An inspection robot's frame has two upright side walls, and this part closes the bottom between them at the front. Sizes run forward from the robot's middle, sideways from its centreline and up from this part's underside.

- The walls' inner faces are 177.6 mm apart and end 262.5 forward. Each has 4.1 mm holes at 145 and 220 forward, 11 up.
- A battery pan hangs below, flat against this part as far as 160 forward, on M4 screws at 141 forward, 60 each side. Half of its 2.5 kg acts here, about 60 N in a 5 g shock.
- The battery and its strap reach 119 forward and must pass freely.
- Nose covers are held by M4 screws at 253 forward, 55 and 76 each side.
- A heat sink lies flat underneath, on M4 screws at 177 and 233 forward, 66 each side. The parts on it stand up through the floor, from 38 right to 13 left of the centreline and from 186 to 224 forward.
- All screws come from below, with no access above.
- Outdoor use; 25 a year.

A channel does this job with two bends, so it is laser-cut and folded from 1.2 mm 5052 sheet, which bends to a 1.2 mm inside radius without trouble.

Its flanges stand up 20 mm against the walls. The rivet holes, 11 up, keep 9 mm to the edge, over twice the 4 mm rivet. The channel is 177.6 wide and runs from 131 to 262.5 forward, which leaves 12 mm to the battery's strap.

Sheet this thin holds no thread, and nobody can reach a loose nut. The ten M4 places are therefore 5.4 mm holes for clinch nuts, pressed in from above so that the screws pull them into the sheet.

A window of 58 x 46 mm with 4 mm corners lets the heat sink's parts through with 3 to 4 mm round them. The sheet that remains round it still lies on the sink's edges. There is also a 6.6 mm hole on the centreline, 145 forward. It comes from the layout shared with the rear floor, where an M6 screw passes it. Here it does nothing, not even as a drain, since the battery's pan covers it; the floor's ends have no flange to hold water back.

The part in CadQuery (millimetres):

```python
"""Front floor. Forward is -y, left is +x, and z = 0 is the underside."""

import cadquery as cq

CLEAR = {2.5: 2.9, 3: 3.4, 4: 4.5, 5: 5.5, 6: 6.6}  # ISO 273
LEVER_Y = 145
SHEET, BEND_R, FLANGE = 1.2, 1.2, 20
FRAME_X = 90
FRAME_Y = 262.5
INNER_X = FRAME_X - SHEET
RIVET_HOLE = 4.1
RIVET_EDGE = 11
FLOOR_START = 131
PAN_SCREWS = [(x, -141) for x in (-60, 60)]
FLOOR_RIVETS = (-220, -145)
CLINCH_HOLE = 5.4  # for self-clinching nuts M4
SINK_Y = -205
SINK_SCREW = (66, 28)
SINK_WINDOW = (-13, 58, 46)  # in the floor: middle, width, length
NOSE_FOOT_X = 76
PANEL_FOOT_X = 55
FOOT_Y = 253

FOOT_SCREWS = [(s * x, -FOOT_Y) for s in (-1, 1) for x in (NOSE_FOOT_X, PANEL_FOOT_X)]
SINK_SCREWS = [(a * SINK_SCREW[0], SINK_Y + b * SINK_SCREW[1]) for a in (-1, 1) for b in (-1, 1)]


def bent_block(half_width, bottom, radius):
    """A block as long as the floor, up to the flange tops, with its lower long edges rounded."""
    return (
        cq.Workplane("XY", origin=(0, -FRAME_Y, bottom))
        .box(2 * half_width, FRAME_Y - FLOOR_START, FLANGE - bottom, centered=(True, False, False))
        .edges("|Y and <Z")
        .fillet(radius)
    )


tray = bent_block(INNER_X, 0, BEND_R + SHEET).cut(bent_block(INNER_X - SHEET, SHEET, BEND_R))

floor_holes = (
    cq.Workplane("XY")
    .pushPoints(PAN_SCREWS + FOOT_SCREWS + SINK_SCREWS)
    .circle(CLINCH_HOLE / 2)
    .extrude(SHEET)
)
lever_hole = cq.Workplane("XY", origin=(0, -LEVER_Y, 0)).circle(CLEAR[6] / 2).extrude(SHEET)

flange_holes = (
    cq.Workplane("YZ", origin=(-FRAME_X, 0, 0))
    .pushPoints([(y, RIVET_EDGE) for y in FLOOR_RIVETS])
    .circle(RIVET_HOLE / 2)
    .extrude(2 * FRAME_X)
)

sink_window = (
    cq.Workplane("XY", origin=(SINK_WINDOW[0], SINK_Y, 0))
    .rect(*SINK_WINDOW[1:])
    .extrude(SHEET)
    .edges("|Z")
    .fillet(4)
)

result = tray.cut(floor_holes).cut(lever_hole).cut(flange_holes).cut(sink_window)
```
